Four keys on a laboratory instrument need a printed skin that keeps spills and daily wiping with 70% ethanol out of the switches. It lies on a clear pane of 92 x 162 mm which, measured from its middle, has 16 mm holes at (-31, -67), (-31, -35), (31, -35) and (26, -67); in each a switch button 3.5 mm across stands level with the pane's face and travels 0.25 mm at up to 4 N. Through the skin the user must see a display of 40 x 74 mm at (0, 37), three lamps of 8 x 2.5 mm at x -34, y 11, 16.2 and 21.4, and a 3 mm lamp at (-37, -58.5), while a knob's 11 mm hub passes at (0, -35) through a 12 mm hole in the pane and inside an 11 x 1 mm O-ring that seals on the skin; 300 are made a year.

Liquid must not reach the switches, so the foil is closed over all four keys, and they are only printed on it. Pressing a key bends the film across its hole.

Polyester film 0.125 mm thick allows that. From the button's edge to the hole's edge are 6.25 mm, so a travel of 0.25 mm gives a slope of 0.04 and a stretch of 0.04² / 2 = 0.08%, which springs back. The film also stands ethanol.

Display and lamps get openings. Each lies over solid pane, so the film can be bonded down all round it. The three drawer lamps keep strips of 2.7 mm between them.

The knob's opening is 11.4 mm. It clears the hub by 0.2 mm all round, yet the O-ring's line of contact, 12 mm across, still falls on the film. That line lies right over the edge of the pane's hole, past which the film reaches inward by only 0.3 mm.

The outline follows the pane, with corners of 1 mm radius. One steel-rule die cuts outline and openings together, which suits 300 a year.

The part in CadQuery (millimetres):

```python
"""Panel foil. It is closed over the keys. Its openings for display and lamps lie on the clear pane, to which it is bonded all round them; the knob's lies over a hole in the pane."""

import cadquery as cq

PANEL_W = 92
PANEL_H = 162
FOIL_T = 0.125
HUB_D = 11
SCREEN_AT, SCREEN_W, SCREEN_H = (0, 37), 40, 74
KNOB_AT = (0, -35)
BARS, BAR_W, BAR_H, LAMP_AT = [(-34, 11 + 5.2 * k) for k in range(3)], 8, 2.5, (-37, -58.5)

foil = (
    cq.Workplane("XY")
    .rect(PANEL_W, PANEL_H)
    .extrude(FOIL_T)
    .edges("|Z")
    .fillet(1)
)
openings = (
    cq.Workplane("XY")
    .pushPoints([SCREEN_AT])
    .rect(SCREEN_W, SCREEN_H)
    .pushPoints(BARS)
    .rect(BAR_W, BAR_H)
    .pushPoints([KNOB_AT])
    .circle(HUB_D / 2 + 0.2)
    .pushPoints([LAMP_AT])
    .circle(1.1)
    .extrude(FOIL_T)
)

result = foil.cut(openings)
```
